- Finger-turned screw that raises a tube clamp on a pump head. Two per pump, so 200 a year.
- All heights start at the wheel's underside.
- The head's body holds it in a sideways slot, 12.6 wide and 4.2 high, so it turns but can't rise. Above that, a 3.4 mm slot passes the screw. Both are open at the side, where the part slides in.
- The body's side wall lies about 5 mm from the axis at the slot's top and about 2 mm at its floor. Fingers must reach the wheel there.
- It drives a jaw tapped M3 × 0.5. The jaw's underside starts at height 5 and rises by 4.8.
- A soft tube lies above the jaw's bore, no lower than 14.2; the screw must not touch it.
- It may get wet.

Wheel and screw are one piece, so nothing can work loose between them. I turn it from 303 stainless bar: knurl, stud and thread come from one chucking, and leaks don't rust it.

The wheel is 12 mm across and 4 thick, which leaves play in the slot all round. Its rim stands about 1 to 4 mm out of the body's side, enough for a fingertip on the knurl. Both edges have a 0.3 mm chamfer.

The M3 stud ends at height 13.6, which keeps it 0.6 mm below the tube. When the jaw has risen by 4.8 mm its underside is at 9.8, so 3.4 mm of full thread still holds below the tip's chamfer. A relief 1 mm long and 2.3 mm thick at the stud's root lets the thread run out before the wheel. The full travel takes 4.8 / 0.5 = 9.6 turns, slow but easy to set finely.

The model, in CadQuery:

```python
"""Thumbwheel."""

import cadquery as cq

WHEEL_D = 12
WHEEL_T = 4
STUD_L = 9.6

r, top = WHEEL_D / 2, WHEEL_T + STUD_L

# rim, and M3 stud with a relief; the rim's knurl and the stud's thread aren't drawn
wheel = (
    cq.Workplane("XZ")
    .polyline([
        (0, 0),
        (r - 0.3, 0),
        (r, 0.3),
        (r, WHEEL_T - 0.3),
        (r - 0.3, WHEEL_T),
        (1.15, WHEEL_T),
        (1.15, WHEEL_T + 1),
        (1.5, WHEEL_T + 1),
        (1.5, top - 0.4),
        (1.1, top),
        (0, top),
    ])
    .close()
    .revolve(360, (0, 0, 0), (0, 1, 0))
)

result = wheel
```
